This part closes the underside of a cargo robot's welded aluminium hull, between the two motor bays. Batteries and electronics stand above it.

- Datum: the middle of its underside, x across, y along.
- Hull sides: inner faces at x = ±299 mm.
- Bulkheads: faces at y = ±346.4 mm at the underside's level, leaning inward by 0.51 mm for each mm of height.
- Cross members stand on its top with 4 mm legs, centred near y = −326, −186, −103, 121, 186 and 326 mm.
- Load: about 60 kg of equipment, three times that on bumps (1.8 kN), brought in through those legs.
- Stones and stubble strike it from below; it gets hosed down and must be watertight.
- It should help to carry the electronics' heat away.
- 100 a year.

The equipment's load arrives on six lines, and the cross members do the bending. What is left for the belly is to be a tight, tough, heat-conducting skin, so a flat sheet is enough.

I laser-cut it from 4 mm 5052-H32, which welds well to an aluminium hull and weighs 598 × 689 × 4 mm × 2.68 g/cm³ = 4.4 kg. Going to 6 mm would add 2.2 kg. The widest strip without a leg on it is about 220 mm.

The width is the full 598 mm between the sides. The length is 688.7 mm, so that the square-cut top edges just touch the leaning bulkheads. At the underside this leaves an open wedge about 2 mm wide, which takes the weld from outside without any bevelling. There are no holes, so nothing in it can leak.

CAD program (CadQuery, mm):

```python
"""Belly."""

import cadquery as cq

WALL = 4
THICK = 6  # the hull's sides, which carry the axles
HULL_X = 305
INNER_X = HULL_X - THICK
BELLY_Z = 284
POD_Z = 172
BULKHEAD_Y, BULKHEAD_CREASE, BULKHEAD_RUN = 332, 312, 72  # from the middle of the wheelbase

BELLY_Y = BULKHEAD_Y + BULKHEAD_RUN * (BULKHEAD_CREASE - BELLY_Z) / (BULKHEAD_CREASE - POD_Z)

result = cq.Workplane("XY").box(
    2 * INNER_X,
    2 * (BELLY_Y - WALL * BULKHEAD_RUN / (BULKHEAD_CREASE - POD_Z)),
    WALL,
    centered=(True, True, False),
)
```
